The foot slides along the table under the cloth and carries a cutter's fixed lower blade. Origin at the heel on the table: x rearward, y up, z across toward the blade.

The turning blade is 65 mm across, on an axis at x −22, y 36; it occupies z 11.5 to 12.5. The gear head offers a flat seat at z 3.5, facing +z, with M3 threads at (−1.3, 31.5) and (−1.3, 41). The fixed blade stands on a 5 mm post at (−0.2, 7.6), held by an M3 screw from the −z side. Its tip, x −35 to −31 near z 12.2, reaches down to y 1.3 and must lie below the surface that the cloth rides on.

Cut cloth has to part round whatever joins table and head. People lean on the front tip, 63 mm ahead of the origin: 40 N, no lasting bend. Wear from table and cloth is constant. 20,000 a year.

One piece of 2 mm C45 sheet does it: a flat sole and a leg bent up from its side. The leg lies parallel to the cut and behind it, so above the fixed blade the cloth meets only 2 mm of thickness. At 20,000 a year it is blanked in a die and bent. The hole for the fixed blade's post is drilled and countersunk after bending: its edge lies 1 mm from the bend, which would pull a pierced hole oval.

The bend has a 3 mm inside radius, 1.5 thicknesses, and a notch beside it so that the sheet does not tear. The notch leaves a neck 6.4 mm wide. With 40 N at the tip, 44 mm ahead, the neck sees 1,760 / 4.27, about 410 MPa, so I harden the foot to about 42 HRC. Chrome plate then takes the rubbing. Steel this hard takes up hydrogen in the plating bath and can crack later, so the foot is baked at about 200 °C straight after plating.

The fixed blade's tip lies in a groove 0.8 mm deep and 3 mm wide, so cloth rides over it. The toe has 10 mm corners to slip under the stack, and a small raised dimple. All three screw holes are countersunk; the two at the head centre the foot, so it cannot creep toward the blade.

The model, in OpenSCAD:

```openscad
// Foot.

$fn = 96;
eps = 0.01;

FOOT_SEAT_Z = 3.5;
FOOT_T = 2;
HEEL = 1.5;
TOE = -63.5;
NOTCH = -20.5;
// the least bend that C45 takes, and a notch beside it
FOOT_BEND_R = 3;
RELIEF = 2.4;
RELIEF_PAST = 1.2;
SOLE_LOW = -7;
SOLE_HIGH = 17.5;
TOE_R = 10;
DIMPLE_D = 7.5;
DIMPLE_H = 1.2;
DIMPLE_AT = [TOE + TOE_R + 0.5, SOLE_LOW + TOE_R];
LEG_TOP = FOOT_SEAT_Z + FOOT_T;
LEG = [
    [HEEL, FOOT_T + FOOT_BEND_R], [3.6, 7], [5, 28], [3, 29.5], [3, 45.5],
    [-5.6, 45.5], [-5.6, 26.5], [NOTCH + RELIEF, 8.5],
    [NOTCH + RELIEF, FOOT_T + FOOT_BEND_R]
];
FOOT_SCREWS = [[-1.3, 31.5], [-1.3, 41]];
// countersunk screws, so that the foot cannot slip toward the blade
FOOT_HOLE = 3.2;
FOOT_SINK = 5.8;
// the counter blade's tip lies sunk in the sole, so that a single ply rides up its edge
GROOVE_FROM = -35;
GROOVE_TO = -31;
GROOVE_Z = 12.2;
GROOVE_W = 3;
GROOVE_DEEP = 0.8;
COUNTER_AT = [-0.2, 7.6];

bend_y = FOOT_T + FOOT_BEND_R;
bend_z = LEG_TOP + FOOT_BEND_R;
bend_length = HEEL - NOTCH - RELIEF;

// The sole as [x, z, corner radius], from the leg's front edge round the toe to the heel.
function sole_outline() = [
    [NOTCH + RELIEF, bend_z, 0],
    [NOTCH + RELIEF, bend_z + RELIEF_PAST, 1.1],
    [NOTCH, bend_z + RELIEF_PAST, 1.1],
    [NOTCH, SOLE_LOW, 1.5],
    [TOE, SOLE_LOW, TOE_R],
    [TOE, SOLE_LOW + 2 * TOE_R, TOE_R],
    [HEEL, SOLE_HIGH, 2],
    [HEEL, bend_z, 0]
];

function leg_outline() = [
    for (k = [0 : len(LEG) - 1])
        [LEG[k].x, LEG[k].y, k == 0 || k == len(LEG) - 1 ? 0 : 1]
];

function xy(p) = [p.x, p.y];
function unit(v) = v / norm(v);

// The points of the arc that rounds corner b between its neighbours a and c.
function arc(a, b, c, radius) =
    let (
        u = unit(a - b),
        v = unit(c - b),
        half = acos(u * v) / 2,
        centre = b + unit(u + v) * radius / sin(half),
        first = b + u * radius / tan(half) - centre,
        start = atan2(first.y, first.x),
        sweep = -sign(cross(u, v)) * (180 - 2 * half),
        steps = ceil($fn * abs(sweep) / 360)
    )
    [for (i = [0 : steps])
        let (angle = start + sweep * i / steps)
        centre + radius * [cos(angle), sin(angle)]];

// A face through [x, y, corner radius] corners.
module rounded(corners) {
    n = len(corners);
    polygon([
        for (i = [0 : n - 1])
            let (b = corners[i])
            each b[2] == 0
                ? [xy(b)]
                : arc(xy(corners[(i + n - 1) % n]), xy(b), xy(corners[(i + 1) % n]), b[2])
    ]);
}

// The dimple's cone, rising along y from the given height.
module dimple(y) {
    translate([DIMPLE_AT.x, y - eps, DIMPLE_AT.y])
        rotate([-90, 0, 0])
            cylinder(h = DIMPLE_H + eps, r1 = DIMPLE_D / 2 + DIMPLE_H + eps, r2 = DIMPLE_D / 2);
}

module sole() {
    difference() {
        union() {
            translate([0, FOOT_T, 0])
                rotate([90, 0, 0])
                    linear_extrude(FOOT_T)
                        rounded(sole_outline());
            dimple(FOOT_T);
        }
        dimple(0);
    }
}

module bend() {
    outer = FOOT_BEND_R + FOOT_T;
    translate([NOTCH + RELIEF, bend_y, bend_z])
        rotate([90, 0, 90])
            linear_extrude(bend_length) {
                intersection() {
                    difference() {
                        circle(outer);
                        circle(FOOT_BEND_R);
                    }
                    translate([-outer, -outer]) square(outer);
                }
                // short tabs that reach into the sole and the leg
                translate([-outer, -eps]) square([FOOT_T, 2 * eps]);
                translate([-eps, -outer]) square([2 * eps, FOOT_T]);
            }
}

module leg() {
    translate([0, 0, FOOT_SEAT_Z])
        linear_extrude(FOOT_T)
            rounded(leg_outline());
}

module groove() {
    translate([0, FOOT_T + eps, 0])
        rotate([90, 0, 0])
            linear_extrude(GROOVE_DEEP + eps)
                hull()
                    for (x = [GROOVE_FROM, GROOVE_TO])
                        translate([x, GROOVE_Z]) circle(d = GROOVE_W);
}

// A countersunk hole through the leg, down from z = 0.
module screw_hole() {
    translate([0, 0, -FOOT_T - eps])
        cylinder(h = FOOT_T + 2 * eps, d = FOOT_HOLE);
    translate([0, 0, -FOOT_SINK / 2])
        cylinder(h = FOOT_SINK / 2 + eps, r1 = 0, r2 = FOOT_SINK / 2 + eps);
}

module foot() {
    difference() {
        union() {
            sole();
            bend();
            leg();
        }
        for (p = FOOT_SCREWS)
            translate([p.x, p.y, LEG_TOP]) screw_hole();
        translate([COUNTER_AT.x, COUNTER_AT.y, FOOT_SEAT_Z])
            mirror([0, 0, 1]) screw_hole();
        groove();
    }
}

foot();
```
